Please design the foot of a small robot's foreleg. It is bolted flat against the inner face of the shin and slides on the floor with each step.

Datum: the first M4 screw, with x down the shin's lower end, which is turned 10 degrees from the rest of it, and y toward the robot's rear. The second M4 screw is at (10, 0). Both come from the outside; the first reaches only through the shin and the foot, with no nut behind it. The round end that touches the floor must be centred at (82.9, 21.3).

In normal running the foot carries no more than about 2 N. When someone holds it against the motor, about 60 N can act at the tip, in any direction in the leg's plane. Floors are hard and dry. Yearly need: 6,000.

The tip lies 21 mm off the line of the two screws, so a straight bar can't reach it. I run 41 mm along the screws' line, turn by 27 degrees and go on for 47: 41 + 47 cos 27° = 82.9 and 47 sin 27° = 21.3. The turn lies in the plane of the sheet, so it is simply blanked to shape and needs no bending.

The bar is 2 mm 6061-T6, 10 mm wide. Held at the tip, it bends most at the second screw: 60 N x 76 mm = 4.6 N m on 31 mm³, or 147 MPa, within the alloy's yield of at least 240 MPa.

The first hole is tapped, as there is no nut. The second screw sits at the near end of a slot that runs from 10 to 20 mm. The end hole is tapped too; it, two plain holes and a second slot are spares. Painted metal will wear at the tip.

The model, in FreeCAD:

```python
"""Foot bar."""

import math
import FreeCAD as App
import Part
from FreeCAD import Vector

SHEET = 2
M4 = 4
STRIP_W, STRIP_HOLE = 10, 4.1  # the plain holes and slots fit M4 screws closely, and are masked from paint
FOOT_KNEE, FOOT_KINK = 41, 27
FOOT_L, FOOT_HOLES, FOOT_SLOTS = 88, (30, 52), ((10, 20), (64, 76))  # both end holes are tapped


def polar(length, degrees):
    a = math.radians(degrees)
    return Vector(length * math.cos(a), length * math.sin(a), 0)


def station(s, knee=0, kink=0):
    """The point s along a strip's middle line, which turns by kink at knee."""
    return Vector(s, 0, 0) if s <= knee else Vector(knee, 0, 0) + polar(s - knee, kink)


def rounded_outline(arcs, r):
    """A face bounded by arcs (centre, from angle, to angle) of radius r, joined by lines."""
    points = [[c + polar(r, a) for a in (start, (start + end) / 2, end)] for c, start, end in arcs]
    edges = []
    for arc, following in zip(points, points[1:] + points[:1]):
        edges.append(Part.Arc(*arc).toShape())
        edges.append(Part.LineSegment(arc[2], following[0]).toShape())
    return Part.Face(Part.Wire(edges))


def strip(length, knee, kink):
    """A round-ended strip whose end holes lie length apart."""
    r = STRIP_W / 2
    mitre = r * math.tan(math.radians(kink / 2))
    return rounded_outline([
        (Vector(0, 0, 0), 90, 270),
        (Vector(knee, 0, 0), -90, kink - 90),
        (station(length, knee, kink), kink - 90, kink + 90),
        (Vector(knee - 2 * mitre, 2 * r, 0), kink - 90, -90),
    ], r)


def slot(a, b, width):
    """A slot whose end arcs are centred on a and b."""
    angle = math.degrees(math.atan2(b.y - a.y, b.x - a.x))
    return rounded_outline([(a, angle + 90, angle + 270), (b, angle - 90, angle + 90)], width / 2)


piece = strip(FOOT_L, FOOT_KNEE, FOOT_KINK).extrude(Vector(0, 0, SHEET))

for s, d in [(0, M4), *[(s, STRIP_HOLE) for s in FOOT_HOLES], (FOOT_L, M4)]:
    piece = piece.cut(Part.makeCylinder(d / 2, SHEET, station(s, FOOT_KNEE, FOOT_KINK)))
for a, b in FOOT_SLOTS:
    opening = slot(station(a, FOOT_KNEE, FOOT_KINK), station(b, FOOT_KNEE, FOOT_KINK), STRIP_HOLE)
    piece = piece.cut(opening.extrude(Vector(0, 0, SHEET)))

result = piece
Part.show(result)
```
